Between a linear axis and its gearbox sits an adapter that keeps the two shafts in line around a turning coupling 29.6 mm in diameter. Take the shaft's axis and the gearbox's face as datum.

- Gearbox face: M6 threads 12 mm deep at x -37.1 and +36.9, y -30 and +53; 4 mm dowels at x -42.1 and +41.9, y 32.
- Axis face, 36 mm away and parallel: 47 mm bore, four M6 threads 10 mm deep on a 42 mm square. It spans x -33 to +26 and y -36 to +27; past x -33 the axis's profile stands 10 mm further back.

The adapter goes onto the axis first, then the gearbox onto the adapter, so the last screws must be reachable from the side. It transmits a peak of 19.5 Nm and holds up the overhanging gearbox, 3 kg, with its motor. Indoor use; 50 a year.

Two screw patterns face each other here, and each needs its own access. The four screws to the axis go in from the gearbox's side, down 24 mm deep counterbores, and clamp a 12 mm web. At 19.5 Nm each carries only 19.5 / (4 × 0.0297) = 164 N sideways.

The gearbox's screws come from the other side, through an 8 mm flange of 92 x 97 mm. The body's corners are cut back by 20 mm, which frees the heads. Between flange and axis there are 28 mm, so an M6 x 16 screw, 22 mm with its head, slips in from the side.

A 46.9 mm spigot, 3 mm long, centres the adapter in the axis's bore, and two dowel holes place the gearbox. The 36 mm bore clears the coupling by 3.2 mm all round. It is milled from 6061 in two set-ups and anodised black.

The part in CadQuery (millimetres):

```python
"""Drive adapter. z = 0 lies on the gearbox, and the spigot points to the linear axis."""

import cadquery as cq

CLEAR = {3: 3.4, 4: 4.5, 5: 5.5, 6: 6.6, 8: 9}
SINK = {4: 7.5, 5: 9.5, 6: 11, 8: 14}  # counterbores for ISO 4762 heads
EDGE = 0.5  # lead-in and edge chamfer
DOWEL_D = 4
BLOCK_BORE = 47
FACE_HOLES = 42
CASE_L = 94
CASE_FRONT = 40
CASE_BACK = 63
CENTRES = 32
CASE_HOLE = 10
CASE_DOWEL_X = 42
ECCENTRIC = 0.1
ADAPTER_W, ADAPTER_H, ADAPTER_CORNER, ADAPTER_L = 80, 89, 20, 36
ADAPTER_FLANGE_T, ADAPTER_RIM, ADAPTER_R = 8, 8, 4
ADAPTER_BLEND, ADAPTER_BEVEL = 5, 1
ADAPTER_SPIGOT, ADAPTER_BORE, ADAPTER_WEB = 3, 36, 12
ADAPTER_SINK = 2  # leaves room for a key between the screws and the profile
ADAPTER_SPIGOT_D = BLOCK_BORE - 0.1
SIDES = (-1, 1)
FACE_PATTERN = [(a * FACE_HOLES / 2, b * FACE_HOLES / 2) for a in SIDES for b in SIDES]
CASE_PATTERN = [(a * (CASE_L / 2 - CASE_HOLE), y) for a in SIDES for y in (CASE_HOLE - CASE_FRONT, CASE_BACK - CASE_HOLE)]
CASE_DOWELS = [(a * CASE_DOWEL_X, CENTRES) for a in SIDES]
MOUNT_PATTERN, MOUNT_DOWELS = [[(x - ECCENTRIC, y) for x, y in holes] for holes in (CASE_PATTERN, CASE_DOWELS)]  # the same from the output's axis

ADAPTER_MID = (CASE_BACK - CASE_FRONT) / 2
ADAPTER_FLANGE = (CASE_L - 2 * CASE_HOLE + 2 * ADAPTER_RIM + 2, CASE_FRONT + CASE_BACK - 2 * CASE_HOLE + 2 * ADAPTER_RIM - 2)


def adapter_body():
    return (
        cq.Workplane("XY")
        .center(0, ADAPTER_MID)
        .rect(ADAPTER_W, ADAPTER_H)
        .extrude(ADAPTER_L)
        .edges("|Z")
        .chamfer(ADAPTER_CORNER)
        .edges("|Z")
        .fillet(ADAPTER_BLEND)
        .faces(">Z")
        .edges()
        .chamfer(ADAPTER_BEVEL)
    )


def adapter_flange():
    return (
        cq.Workplane("XY")
        .center(0, ADAPTER_MID)
        .rect(*ADAPTER_FLANGE)
        .extrude(ADAPTER_FLANGE_T)
        .edges("|Z")
        .fillet(ADAPTER_R)
    )


spigot = (
    cq.Workplane("XY")
    .circle(ADAPTER_SPIGOT_D / 2)
    .extrude(ADAPTER_L + ADAPTER_SPIGOT)
    .faces(">Z")
    .edges()
    .chamfer(EDGE)
)

adapter = (
    adapter_flange()
    .union(adapter_body())
    .union(spigot)
    .faces("<Z")
    .workplane(origin=(0, 0, 0))
    .hole(ADAPTER_BORE)
    .pushPoints(FACE_PATTERN)
    .cboreHole(CLEAR[6], SINK[6], ADAPTER_L - ADAPTER_WEB)
    .copyWorkplane(cq.Workplane("XY", origin=(0, 0, ADAPTER_FLANGE_T)))
    .pushPoints(MOUNT_PATTERN)
    .cboreHole(CLEAR[6], SINK[6], ADAPTER_SINK, ADAPTER_FLANGE_T)
    .pushPoints(MOUNT_DOWELS)
    .hole(DOWEL_D, ADAPTER_FLANGE_T)
)

result = adapter
```
